- Closes a wire channel in the underside of a bronze hinge block that is dragged through sewers.
- Datum: the block's underside; y = 0 below its hinge axis, running toward the tether; x from the middle.
- Channel: 8 wide from y = −4, ending in a 14.5 mm circle at y = 28.
- Cord seal in the block: groove 1.5 wide, its middle 2 outside the channel's edge.
- Threads in the block: M3 at (±10, −4) and (±10, 19).
- Block: 28 wide, with a rounded end at y = 42. Its stop face meets the underside at y = −10.3 and leans 10° toward the tether; below the block, nothing may cross that line.
- It scrapes over grit and ledges, 10 m under water at most.
- Opened when wires are replaced; 120 a year.

A flat lid with four holes needs no tooling at this number: I cut it by laser from 304 sheet, then drill and countersink it in a jig.

It is 3 mm thick. The M3 countersinks are 1.7 deep, so the heads lie flush, nothing catches on a ledge, and 1.3 mm of straight hole is left under each head.

The outline follows the block's 28 mm width and its rounded end, so no step is left to snag. At the other end it stops at y = −9.5. That is 2.7 mm past the seal's groove, which ends at −6.8. It also stays behind the stop face's line, which has come in to −9.8 at 3 mm below the block. The block therefore still stops on its own face, and the cover takes none of that load.

The part in CadQuery (millimetres):

```python
"""Knuckle cover."""

import cadquery as cq

CLEARANCE = {2: 2.4, 2.5: 2.9, 3: 3.4, 4: 4.5, 5: 5.5}
SUNK_HEAD = 2.24  # ISO 10642: head to thread
KNUCKLE = 28
KNUCKLE_L = 28
SUMP_COVER_T = 3
SUMP_COVER_FROM = -9.5
SUMP_SCREWS = [(side * 10, y) for side in (-1, 1) for y in (-4, 19)]

half = KNUCKLE / 2

cover = (
    cq.Workplane("XY", origin=(0, SUMP_COVER_FROM, -SUMP_COVER_T))
    .box(
        KNUCKLE,
        KNUCKLE_L + half - SUMP_COVER_FROM,
        SUMP_COVER_T,
        centered=(True, False, False),
    )
    .faces(">Y")
    .edges("|Z")
    .fillet(half - 0.5)
)

# seen from below, y runs the other way
cover = (
    cover.faces("<Z")
    .workplane(origin=(0, 0, 0))
    .pushPoints([(x, -y) for x, y in SUMP_SCREWS])
    .cskHole(CLEARANCE[3], SUNK_HEAD * 3, 90)
)

result = cover
```
